A robot tool changer needs the flange between its turning core and the wrist. Sizes in mm, depths back from the core's rear face, angles anticlockwise seen from the core; keep it light.

- Core: Ø25 recess, 3.3 deep; two M4 screws, reaching 9.3 in, at radius 22.5, 62.5° and 242.5°.
- Wrist: face at 19; Ø25 recess; M6 at radius 20, every 90° from 0°; Ø6 dowel at 45°, also in the core.
- Acetal housing: bore Ø56.25, rubs on the front; a fixed Ø64 bore surrounds it.
- Slip-ring sleeve: bore Ø52.06, glued on, from 2 to 14.2.
- Lip seal: Ø50, touching at 17.4.
- Lead board: 12 wide, with round-ended ears 5.5 wide and 20.5 across at the screws, rear face at 10.2, M2 screws 20 out along 135° and 7.5 either side.
- Wires: eight from the sleeve at 135°; a loop needing 16 beyond the axis; plug from behind through Ø20.

Loads: 200 N axial, 2,000 N sideways 160 ahead of the core's rear face (358 Nm bending at the wrist), 100 Nm torsion. Dusty workshop, 10 to 50 °C, 400 a year.

Most of this part is concentric steps, so it is turned from 6061 bar, which keeps it light, and then drilled and milled. It is hard anodised and polished because the housing and the lip seal rub on it.

A 24.99 mm spigot centres it in the wrist and a 24.94 mm one in the core. Without screw friction, 100 Nm puts 100 / 0.02 = 5,000 N on the dowel, so its hole grips it over the full 19 mm. That is still to be tested.

The 63 mm collar gives the housing a running ring about 3 mm wide and clears the fixed bore by 0.5 mm. Behind it, a 52 mm neck takes the sleeve and a 50 mm rim the lip seal.

The wire slot and the 12.5 mm wide bay are milled from the front. The slot breaks through the neck but stops at radius 27.5 mm, inside the running ring. Both end 14.2 mm deep, so the seal's rim stays whole. Two ledges carry the lead board.

The model, in FreeCAD:

```python
"""Rear flange. Z = 0 is the core's rear face and +Z points into the core, so depths back are negative."""

import FreeCAD as App
import Part
from FreeCAD import Vector
from math import cos, radians, sin, tan

BOLT_R, BOLTS, BOLT_HOLE = 20, (0, 90, 180, 270), 6.6
TIE_R = 22.5
TIES = (62.5, 242.5)
DOWEL_AT = 45
ROBOT_DOWEL = 6
GRIP = 0.01
EDGE = 0.3  # broken edges
LEAD, LEAD_L = 0.4, 1  # lead-in for seals
SPIGOT_PLAY = 0.06
REGISTER_D = 25
REGISTER_L = 3
SHOULDER_T = 1
RING_T = 1.15
BARRIER_T = 0.25
RING_PITCH = RING_T + BARRIER_T
SLEEVE_L = SHOULDER_T + 8 * RING_PITCH
FLANGE_L, NECK_D, RIM_D = 19, 52, 50  # the rear seal's lip runs on the rim
COLLAR_D, COLLAR_T = 63, 2  # the housing runs on the front of this thrust collar
NECK_END = COLLAR_T + SLEEVE_L
ROBOT_SPIGOT_D, ROBOT_SPIGOT_L = 24.99, 4  # 25 h7 of ISO 9409-1-40-4-M6
CAVITY_D = 20
SLOT_AT = 135
SLOT_W = 6
SLOT_R = 24.5
TIE_THREAD = 10.5
BAY_W, BAY_R, LOOP_R = 12.5, 16, 10  # a bay across the bore takes the lead board at one end, and the swing of the leads' loop at the other
LEDGE = NECK_END - 4  # the board lies on two ledges, with its header behind it
LEAD_SCREW_R = 20
LEAD_SCREW_Y = 7.5
LEAD_SCREWS = [(LEAD_SCREW_R, side * LEAD_SCREW_Y) for side in (-1, 1)]
BOARD_TAP_HOLE = 4.7


def polar(r, angle, z=0):
    return Vector(r * cos(radians(angle)), r * sin(radians(angle)), z)


def turn(points):
    """A solid turned about Z from a profile of (radius, z) points."""
    profile = [Vector(r, 0, z) for r, z in points]
    face = Part.Face(Part.makePolygon(profile + profile[:1]))
    return face.revolve(Vector(0, 0, 0), Vector(0, 0, 1), 360)


def drill(d, depth):
    """A blind hole of full diameter to depth, with the drill's point."""
    return turn([(0, 0), (0, -depth - d / 2 / tan(radians(59))), (d / 2, -depth), (d / 2, 0)])


def slot(length, width, centre, angle, height):
    """A round-ended slot, length between the end centres, rising from centre."""
    x, r = length / 2, width / 2
    wire = Part.Wire([
        Part.LineSegment(Vector(-x, -r, 0), Vector(x, -r, 0)).toShape(),
        Part.Arc(Vector(x, -r, 0), Vector(x + r, 0, 0), Vector(x, r, 0)).toShape(),
        Part.LineSegment(Vector(x, r, 0), Vector(-x, r, 0)).toShape(),
        Part.Arc(Vector(-x, r, 0), Vector(-x - r, 0, 0), Vector(-x, -r, 0)).toShape(),
    ])
    solid = Part.Face(wire).extrude(Vector(0, 0, height))
    solid.Placement = App.Placement(centre, App.Rotation(Vector(0, 0, 1), angle))
    return solid


register, spigot, end = (REGISTER_D - SPIGOT_PLAY) / 2, ROBOT_SPIGOT_D / 2, -FLANGE_L - ROBOT_SPIGOT_L
rim, neck, collar = RIM_D / 2, NECK_D / 2, COLLAR_D / 2
flange = turn([
    (CAVITY_D / 2, end), (spigot - EDGE, end), (spigot, end + EDGE), (spigot, -FLANGE_L), (rim - LEAD, -FLANGE_L),
    (rim, LEAD_L - FLANGE_L), (rim, -NECK_END), (neck, -NECK_END), (neck, -COLLAR_T), (collar, -COLLAR_T), (collar, -EDGE), (collar - EDGE, 0),
    (register, 0), (register, REGISTER_L - EDGE), (register - EDGE, REGISTER_L), (CAVITY_D / 2, REGISTER_L),
])

for angle in BOLTS:
    flange = flange.cut(Part.makeCylinder(BOLT_HOLE / 2, REGISTER_L - end, polar(BOLT_R, angle, end)))
flange = flange.cut(Part.makeCylinder((ROBOT_DOWEL - GRIP) / 2, REGISTER_L - end, polar(BOLT_R, DOWEL_AT, end)))
for angle in TIES:
    flange = flange.cut(drill(4, TIE_THREAD + 1.5).translated(polar(TIE_R, angle)))  # M4

# way for the rings' leads; it opens through the neck and leaves the collar whole
way_h = REGISTER_L + NECK_END
bay = slot(BAY_R + LOOP_R, BAY_W, polar((BAY_R - LOOP_R) / 2, SLOT_AT, -NECK_END), SLOT_AT, way_h)
way = slot(SLOT_R, SLOT_W, polar(SLOT_R / 2, SLOT_AT, -NECK_END), SLOT_AT, way_h)
flange = flange.cut(bay).cut(way)

# ledges of the lead board
flange = flange.cut(slot(2 * LEAD_SCREW_Y, SLOT_W, polar(LEAD_SCREW_R, SLOT_AT, -LEDGE), SLOT_AT + 90, LEDGE))
for x, y in LEAD_SCREWS:
    at = App.Rotation(Vector(0, 0, 1), SLOT_AT).multVec(Vector(x, y, -LEDGE))
    flange = flange.cut(drill(2, BOARD_TAP_HOLE).translated(at))  # M2

result = flange.removeSplitter()
Part.show(result)
```
